Both half wings of a small drone are screwed to one horizontal plate in the fuselage, which also carries the power electronics. Distances are aft of the front bulkhead's rear face, and sideways from the centreline.

- Two 2 mm side frames, 56.8 mm apart, have slots for 16 mm tabs centred 23 and 86 mm aft.
- Four M3 tee nuts (4.2 mm barrel, 10 mm flange) sit on top, 20 mm out, 62 and 112 mm aft. The wings' lugs are clamped underneath. A tip strike pulls one front screw outward with 27 N.
- The wing joiner, 10 mm in diameter, crosses 134 mm aft.
- A power board hangs below on four M2.5 screws, 21.5 mm out, 5.5 and 34.5 mm aft. Its output leads rise 32 mm aft.
- A speed controller, 24 × 45 × 10 mm, lies on top from 10.5 mm aft to 34.5 mm ahead, through a bulkhead slot 28.2 mm wide.
- 200 a year.

The screws load this plate in its own plane, where thin plywood is strong: 27 N on a 4.2 mm barrel in 2 mm of wood is 3.2 MPa. So it is 2 mm plywood, laser-cut, and the cut places all eight screw holes in one go.

The body fills the width between the side frames, and four tabs lock it into them. It ends 124 mm aft, 5 mm short of the joiner. In front a tongue 28 mm wide runs 37 mm through the bulkhead, so the speed controller is supported over its full length.

A 28 × 27 mm opening lies over the power board's output. The leads rise through it, and the controller, 24 × 10 mm in section, can follow the board out that way for service. A slot of 54 × 16 mm between the wing screws saves weight. It stays 7 mm clear of the tee nuts' flanges.

CAD program (FreeCAD, mm):

```python
"""Wing plate, drawn with y ahead and z down from its upper face; the front bulkhead's rear face is at y = 428."""

import math
import FreeCAD as App
import Part
from FreeCAD import Vector

PLY = 2  # frames and trays
LAMINATE = 2
PLAY = 0.2  # of a tab in its slot
LEFT = 1
RIGHT = -1
SIDES = (LEFT, RIGHT)
HATCH_FRONT = 428
WING_PLATE_Y = 3
WING_PLATE_TABS = (342, 405)
TAB = 16
SHELF_WIDTH, SHELF_END = 28, 465
BATTERY_Z = 340
DIHEDRAL = 3
ROOT = 32.5
JOINER_D = 10
JOINER_Z = 294
WING_SCREW_X = 20
WING_SCREW_Z = (316, 366)
FRAME_X = ROOT - LAMINATE - PLY
POWER_BOARD_Z = 408
POWER_HOLES = (43, 29)
ESC = (24, 45, 10)
ESC_PADS_Z = 396


def frame_inside(y):
    """Half the width between the side frames at height y in the fuselage; they lean with the wing roots."""
    return FRAME_X / math.cos(math.radians(DIHEDRAL)) - y * math.tan(math.radians(DIHEDRAL))


def corners(size):
    return [(sx * size[0] / 2, sy * size[1] / 2) for sx in (1, -1) for sy in (1, -1)]


POWER_SCREWS = [(x, POWER_BOARD_Z + z) for x, z in corners(POWER_HOLES)]
WING_SCREWS = [(side * WING_SCREW_X, z) for side in SIDES for z in WING_SCREW_Z]


def block(width, rear, front):
    return Part.makeBox(width, front - rear, PLY, Vector(-width / 2, rear, 0))


def rounded_block(width, rear, front, radius):
    box = block(width, rear, front)
    upright = [e for e in box.Edges if e.BoundBox.ZLength > PLY / 2]
    return box.makeFillet(radius, upright)


def slot(width, rear, front):
    r = width / 2
    y1, y2 = rear + r, front - r
    wire = Part.Wire([
        Part.LineSegment(Vector(r, y1, 0), Vector(r, y2, 0)).toShape(),
        Part.Arc(Vector(r, y2, 0), Vector(0, front, 0), Vector(-r, y2, 0)).toShape(),
        Part.LineSegment(Vector(-r, y2, 0), Vector(-r, y1, 0)).toShape(),
        Part.Arc(Vector(-r, y1, 0), Vector(0, rear, 0), Vector(r, y1, 0)).toShape(),
    ])
    return Part.Face(wire).extrude(Vector(0, 0, PLY))


def tray_outline(y, rear, front, tabs):
    tray = block(2 * frame_inside(y), rear, front)
    return tray.multiFuse([block(2 * (frame_inside(y) + PLY - PLAY), z - TAB / 2, z + TAB / 2) for z in tabs])


plate = tray_outline(WING_PLATE_Y, JOINER_Z + JOINER_D, HATCH_FRONT, WING_PLATE_TABS)
plate = plate.fuse(rounded_block(SHELF_WIDTH, SHELF_END - ESC[1], SHELF_END, 3)).removeSplitter()
for x, y in WING_SCREWS:
    plate = plate.cut(Part.makeCylinder(2.15, PLY, Vector(x, y, 0)))
for x, y in POWER_SCREWS:
    plate = plate.cut(Part.makeCylinder(1.35, PLY, Vector(x, y, 0)))
window_y = ESC_PADS_Z + 6.5
plate = plate.cut(rounded_block(ESC[0] + 4, window_y - 27 / 2, window_y + 27 / 2, 3))  # the speed controller follows the power board out through here
plate = plate.cut(slot(16, BATTERY_Z - 54 / 2, BATTERY_Z + 54 / 2))

result = plate
Part.show(result)
```
